This is the piece that touches the work in a 6 t press. It hangs under a moving steel plate and passes 58.8 kN down, or 69 kN when the overload valve opens.

All distances are downwards from the plate's underside, in the top position.
- The plate is 8 mm thick, with a 12 mm hole through its centre. A jack stands on it, so its top must end up flat.
- A fixed guide beam lies between 116 and 176. Both its walls have a 25 mm hole, in line.
- The plate travels 111 mm, which leaves 5 mm between it and the beam.

At full travel the rod should reach at least 140 mm below the guide beam, to get into hubs. 3,000 a year.

With only 5 mm left between plate and guide beam, a weld bead round the rod could strike the beam. So the rod is joined from above. An 11.9 mm peg, 5 mm long, enters the plate's hole and leaves 3 mm over it for a plug weld, which is dressed flush for the jack.

The rod is 24 mm bright bar in S355, with 1 mm of play in the guide. It needs turning only at its ends. Its 220 mm reach 44 mm below the beam at rest and 155 at full travel.

The smallest loaded face is the shoulder round the plate's 12 mm hole: 69 kN on 339 mm² is 203 MPa, against a yield of 355. Even for a column 220 mm long with a free end, the Euler load of about 174 kN lies above the 161 kN at which the bar itself yields.

The model, in FreeCAD:

```python
"""Press rod. The end that touches the work is at z = 0; z points up, and the plate's underside is at z = 220."""

import FreeCAD as App
import Part
from FreeCAD import Vector

ROD_D = 24
ROD_L = 220
ROD_CHAMFER = 1
ROD_PEG = (11.9, 5)

tip = Part.makeCone(ROD_D / 2 - ROD_CHAMFER, ROD_D / 2, ROD_CHAMFER)
rod = Part.makeCylinder(ROD_D / 2, ROD_L - ROD_CHAMFER, Vector(0, 0, ROD_CHAMFER))
peg = Part.makeCylinder(ROD_PEG[0] / 2, ROD_PEG[1], Vector(0, 0, ROD_L))

result = rod.multiFuse([tip, peg]).removeSplitter()
Part.show(result)
```
